- Clamps the middle of a vacuum pump's rubber diaphragm to its rod and fills the chamber at the top of the stroke.
- Datum: the plate's underside on the rubber, z = 0, on the rod's axis.
- Rubber: 3 mm thick with a 0.4 mm bead on each face, 14.4 mm hole. Its rolling fold starts at 61 mm diameter and bends round the plate's edge.
- Rod: a hard flat face under the rubber, to be met at z = −3, with an M6 thread on the axis.
- Chamber roof at the top of the stroke: z = 3.9 out to 44.6 mm diameter, falling to 2.95 at 67 mm. Leave little air, but never touch.
- Motion: 7.5 mm stroke, leaning 2.8° each way at mid-stroke.
- Load: 520 N upward, once a turn at 1,450 rpm.
- Clean, dry air, without grease.
- 6,000 a year, two per pump.

Every bit of air left above this plate costs vacuum, so its top follows the roof 0.4 mm below. It is flat to 44 mm diameter at 3.5 mm thick, then falls to 2.4 mm at the 66 mm rim. The rim has 0.6 mm because the lean lifts it: √(3.75² + 1.59²) − 3.75 = 0.3 mm above its height at the top of the stroke. Just under 0.3 mm remains.

A 14 mm boss, 3 mm long, passes through the rubber and lands on the shim that covers the rod's face. The beaded rubber closes from 3.8 to 3.0 mm, 21%, however hard the screw is tightened. The screw's head sits in a countersink, 0.2 mm below the top, since anything proud would use up the gap.

The rim's lower edge is rounded to 3 mm, so the fold rolls on it without being cut. Air pushes the rim up while the screw holds the centre, which stretches the underside at the boss; a 1 mm radius eases that corner.

All of this comes out of a die with one straight pull, so the A380 casting is only tumbled.

CAD program (CadQuery, mm):

```python
"""Retaining plate."""

import cadquery as cq

MIDDLE_T = 3
PLATE_D, PLATE_FLAT, PLATE_T, PLATE_EDGE, PLATE_BOSS, PLATE_FILLET, NOSE_H, NOSE_R = 66, 44, 3.5, 2.4, 14, 1, 1.1, 3

r = PLATE_D / 2

section = (
    cq.Sketch()
    .polygon([
        (3.2, -MIDDLE_T),
        (PLATE_BOSS / 2 - 0.15, -MIDDLE_T),
        (PLATE_BOSS / 2, 0),
        (r - 1.3, 0),
        (r, NOSE_H),
        (r, PLATE_EDGE),
        (PLATE_FLAT / 2, PLATE_T),
        (6.9, PLATE_T),
        (3.35, PLATE_T - 3.55),  # countersink for ISO 10642 M6
        (3.2, -MIDDLE_T),
    ])
    .vertices(cq.selectors.NearestToPointSelector((PLATE_BOSS / 2, 0, 0)))
    .fillet(PLATE_FILLET)
    .reset()
    .vertices(cq.selectors.NearestToPointSelector((r - 1.3, 0, 0)))
    .fillet(NOSE_R)
    .reset()
    .vertices(cq.selectors.NearestToPointSelector((r, NOSE_H, 0)))
    .fillet(0.6)
    .reset()
)

# the fold rolls on its rounded nose
plate = cq.Workplane("XZ").placeSketch(section).revolve(360, (0, 0, 0), (0, 1, 0))

result = plate
```
